A basin top rests on this rail, which joins the two sides of a bathroom cabinet above its doors. The sides stand 546 mm apart, and their load-bearing board starts 3 mm behind the cabinet's front plane, with which the rail is flush; the doors' upper edge is 32 mm below the rail's top, and the bowl comes to 46 mm behind the front plane. Someone may sit on the basin's edge with 1,100 N, which the stiff top shares with the sides; behind the rail, 15 mm below its top, a 15 mm thick door stop is screwed on 25 mm either side of the middle, and a corner block at each end sends a screw in at 45 degrees, 64 mm from the side (2,000 rails a year, in damp air).

I take the worst case first: the rail alone carries 1,100 N at its middle. With a section of 18 x 30 mm that is 1,100 x 546 / 4 / 2,700 = 56 MPa, about half of what breaks beech. It would then sag some 8 mm, so the 2 mm gap above the doors depends on the basin top carrying most of the load; that needs a test.

The rail is planed beech, crosscut to 546 mm, with all long edges eased by 1 mm for the paint.

Two 6 mm dowels in each end, 14 mm apart, keep it from turning. They sit 1.5 mm behind the middle of its thickness, which centres them on the 15 mm of side board that the rail really meets. The screw pilots lie at mid-height, where bending stress is lowest, and the deepest stops 3 mm short of the front face.

The model, in OpenSCAD:

```openscad
// Top rail. The origin is at the middle of its length, thickness and height;
// its front face looks toward -y, its top toward +z.

$fn = 96;

CAB_W = 582;
BOARD = 18; // thickness of boards and rails
EASE = 1; // radius of their edges
RAIL_H = 30;
LIPPING = 3; // solid wood over the plywood's show edges
STOP_T = 15;
STOP_SCREW_X = 25;
INNER_W = CAB_W - 2 * BOARD;
DOWEL_D = 6;
DOWEL_L = 30;
DOWEL_IN_SIDE = 12;
DOWEL_EDGE = 8;
BLOCK_SCREW_L = 30;
BLOCK_SCREW_PILOT = 2.8;
APRON_H = 30;
BLOCK_L = 96; // mean length
BLOCK_T = 22; // thickness
BLOCK_SEAT = 14; // wood under a screw's head
SIDES = [-1, 1];

function dowel_rows(height) = [-height / 2 + DOWEL_EDGE, height / 2 - DOWEL_EDGE];

TOP_RAIL_DOWELS = [for (z = dowel_rows(RAIL_H)) [LIPPING / 2, z]];
BLOCK_SCREW_AT = sqrt(2) * ((BLOCK_L + BLOCK_T) / 2 - BLOCK_SEAT);
length = INNER_W;
thick = BOARD;
high = RAIL_H;

module end_dowels(side, spots) {
    for (spot = spots)
        translate([side * INNER_W / 2, spot[0], spot[1]])
            rotate([0, 90, 0])
                cylinder(d = DOWEL_D, h = 2 * (DOWEL_L - DOWEL_IN_SIDE + 1), center = true);
}

// A corner block's screws run square to the block, and so aslant into the rail.
module block_pilot(side, corner_x, y, z) {
    translate([side * (corner_x - BLOCK_SCREW_AT), y, z])
        rotate([90, 0, side * 45])
            cylinder(d = BLOCK_SCREW_PILOT, h = 2 * (BLOCK_SCREW_L - BLOCK_SEAT), center = true);
}

module stop_pilots() {
    for (s = SIDES)
        translate([s * STOP_SCREW_X, thick / 2, 0])
            rotate([90, 0, 0])
                cylinder(d = BLOCK_SCREW_PILOT, h = 2 * (BLOCK_SCREW_L - STOP_T), center = true);
}

module eased_board() {
    rotate([90, 0, 90])
        linear_extrude(height = length, center = true)
            offset(r = EASE)
                square([thick - 2 * EASE, high - 2 * EASE], center = true);
}

difference() {
    eased_board();
    stop_pilots();
    for (s = SIDES) {
        end_dowels(s, TOP_RAIL_DOWELS);
        block_pilot(s, length / 2, thick / 2, (RAIL_H - APRON_H) / 2);
    }
}
```
